- Front half of a patrol robot's torso skin, painted and seen by everyone.
- Datum: the robot's axis and the floor; -y is forward.
- Below: a skirt ending at z = 371, radius 183. Behind: the other half, meeting at y = 0. Leave 1 mm at both seams.
- Inside: posts whose front corners lie at x = ±110, y = -120; a depth camera 140 × 30 at z = 461, its face at y = -196.
- Bonded inside the skin: two ribs at z = 525 and 640, which are screwed to the posts, and a frame that carries the camera's window.
- The camera's window, 157.4 × 47.4 with round ends, sits flush in the skin.
- A display 226 × 148, leaning back 25°, its glass centred at y = -238 and z = 789, goes in from the front with its bracket. A chest cover hides the skin round it from z = 650 up.
- A neck and its drive fill the top; end at z = 890.
- Keep within 400 wide and 230 forward.
- 150 a year, low tooling cost.

A skin 518 mm tall at 150 a year calls for vacuum forming. I form it in a hollow tool, so the outside takes the tool's shape and the chest cover seats on a true surface.

The section is widest at the seam and narrows forward, so the shell leaves the tool along y. Over a shell 368 wide and some 210 deep, the sheet has to line the tool's two ends as well as the skin: some 0.43 m² drawn from a mouth of 0.18 m², or about 2.4 times its area. An 8 mm ABS sheet leaves 3.3 mm on average, thinner toward the front, which is roughly the 3 mm I want; a 6 mm sheet would leave only 2.5. At the camera the skin's inner face stands about 9 mm ahead of the lens.

Everything else is routed. The edges stop 0.5 mm short of y = 0 and 1 mm above the skirt. The camera's opening is 158 × 48, 0.3 mm round its window. The chest opening is 236 wide, 5 mm a side round the display, and starts at z = 685. Above z = 845 it narrows to 176 and runs out through the top edge. The display's top corners, at z = 856, reach some 7 mm a side past the narrowed edge, but they stand over 40 mm ahead of the skin. The chest cover hides all of that edge.

The model, in FreeCAD:

```python
"""Front shell."""

import math
import FreeCAD as App
import Part
from FreeCAD import Vector

WALL = 3  # vacuum-formed shells
SEAM = 1  # gap between two shells
WAIST_Z = 371
TORSO_TOP = 890
DEPTH_W, DEPTH_H, DEPTH_Z = 158, 48, 461  # the opening for the depth camera's window
TORSO = [(350, 184, 183, 189, 2, 2, 0.01), (371, 179, 188, 178, 2.15, 2, 0.02), (400, 173, 198, 162, 2.45, 2.1, 0.03), (445, 170, 207, 149, 2.95, 2.2, 0.04),
         (500, 172, 210, 151, 3.1, 2.2, 0.04), (600, 180, 211, 160, 3.2, 2.2, 0.04), (700, 184, 208, 165, 3.15, 2.2, 0.04), (780, 180, 200, 165, 3.1, 2.3, 0.04),
         (850, 168, 182, 161, 2.9, 2.3, 0.04), (890, 157, 162, 156, 2.6, 2.4, 0.035), (912, 150, 150, 153, 2.5, 2.4, 0.03)]
CHEST_W, CHEST_Z = 236, 685  # the opening under the chest cover: width, lower edge


def even(rows, count):
    """Rows at even steps, on curves that pass through the given ones and never overshoot them."""
    steps = [math.hypot(b[0] - a[0], max(abs(v - u) for u, v in zip(a[1:4], b[1:4]))) for a, b in zip(rows, rows[1:])]
    rates = [[(v - u) / h for u, v in zip(a, b)] for a, b, h in zip(rows, rows[1:], steps)]
    slopes = [rates[0], *([2 * p * q / (p + q) if p * q > 0 else 0 for p, q in zip(a, b)] for a, b in zip(rates, rates[1:])), rates[-1]]
    out = []
    for i in range(count):
        s, k = i * sum(steps) / (count - 1), 0
        while k < len(steps) - 1 and s > steps[k]:
            s, k = s - steps[k], k + 1
        t, h = s / steps[k], steps[k]
        out.append([(1 + 2 * t) * (1 - t) ** 2 * a + t * (1 - t) ** 2 * h * p + t * t * (3 - 2 * t) * b + t * t * (t - 1) * h * q
                    for a, b, p, q in zip(rows[k], rows[k + 1], slopes[k], slopes[k + 1])])
    return out


def outline(row, count=56):
    """Points round one section, from +y on. The taper narrows the -y half."""
    level, half, minus, plus, full_minus, full_plus, taper = row
    points = []
    for k in range(count):
        turn = 2 * math.pi * k / count
        turn += 0.13 * math.sin(4 * turn)  # closer at the corners
        u, v = -math.sin(turn), math.cos(turn)
        reach, full = (plus, full_plus) if v > 0 else (minus, full_minus)
        size = (abs(u) ** full + abs(v) ** full) ** (1 / full)
        y = reach * v / size
        lean = taper * (math.hypot(y, 8) - 8) if y < 0 else 0
        points.append(Vector((half - lean) * u / size, y, level))
    return points


def sections(rows, wall=0.0, count=22):
    """The sections of a body, each moved in by wall, measured square to the skin."""
    rings = [outline(row) for row in even(rows, count)]
    out = []
    for k, ring in enumerate(rings):
        before, after, moved = rings[max(k - 1, 0)], rings[min(k + 1, count - 1)], []
        for i, point in enumerate(ring):
            along = (ring[(i + 1) % len(ring)] - ring[i - 1]).normalize()
            normal, rise = Vector(along.y, -along.x, 0), after[i] - before[i]
            moved.append(point - normal * (wall * math.hypot(1, rise.dot(normal) / rise.z)))
        out.append(moved)
    return out


def closed(points):
    curve = Part.BSplineCurve()
    curve.interpolate(Points=points, PeriodicFlag=True, Parameters=[float(i) for i in range(len(points) + 1)])
    return Part.Wire([curve.toShape()])


def torso(wall=0.0):
    return Part.makeLoft([closed(ring) for ring in sections(TORSO, wall)], True, False, False, 8)


def block(x0, x1, y0, y1, z0, z1):
    return Part.makeBox(x1 - x0, y1 - y0, z1 - z0, Vector(x0, y0, z0))


def prism(face, start, end):
    """A face drawn on XZ, drawn out to the front (-y) from start to end."""
    return face.translated(Vector(0, -start, 0)).extrude(Vector(0, start - end, 0))


def rounded(points, radii):
    """A polygon on XZ with one radius for each corner."""
    corners = [Vector(x, 0, z) for x, z in points]
    arcs = []
    for i, (corner, radius) in enumerate(zip(corners, radii)):
        back = (corners[i - 1] - corner).normalize()
        ahead = (corners[(i + 1) % len(corners)] - corner).normalize()
        half = back.getAngle(ahead) / 2
        reach = radius / math.tan(half)
        middle = corner + (back + ahead).normalize() * (radius / math.sin(half) - radius)
        arcs.append((corner + back * reach, middle, corner + ahead * reach))
    edges = []
    for i, arc in enumerate(arcs):
        edges.append(Part.Arc(*arc).toShape())
        edges.append(Part.makeLine(arc[2], arcs[(i + 1) % len(arcs)][0]))
    return Part.Face(Part.Wire(edges))


def depth_outline():
    radius = DEPTH_H / 2
    x, low, high = DEPTH_W / 2 - radius, DEPTH_Z - radius, DEPTH_Z + radius
    return Part.Face(Part.Wire([
        Part.makeLine(Vector(-x, 0, low), Vector(x, 0, low)),
        Part.Arc(Vector(x, 0, low), Vector(x + radius, 0, DEPTH_Z), Vector(x, 0, high)).toShape(),
        Part.makeLine(Vector(x, 0, high), Vector(-x, 0, high)),
        Part.Arc(Vector(-x, 0, high), Vector(-x - radius, 0, DEPTH_Z), Vector(-x, 0, low)).toShape(),
    ]))


def chest_outline():
    return rounded([(-CHEST_W / 2, CHEST_Z), (CHEST_W / 2, CHEST_Z), (CHEST_W / 2, 845), (88, 872), (88, TORSO_TOP + 9), (-88, TORSO_TOP + 9), (-88, 872), (-CHEST_W / 2, 845)],
                   (20, 20, 10, 10, 6, 6, 10, 10))


shell = torso().cut(torso(WALL))
shell = shell.common(block(-300, 300, -300, -SEAM / 2, WAIST_Z + SEAM, TORSO_TOP))
shell = shell.cut(prism(depth_outline(), 100, 300))
shell = shell.cut(prism(chest_outline(), 60, 300))

result = shell
Part.show(result)
```
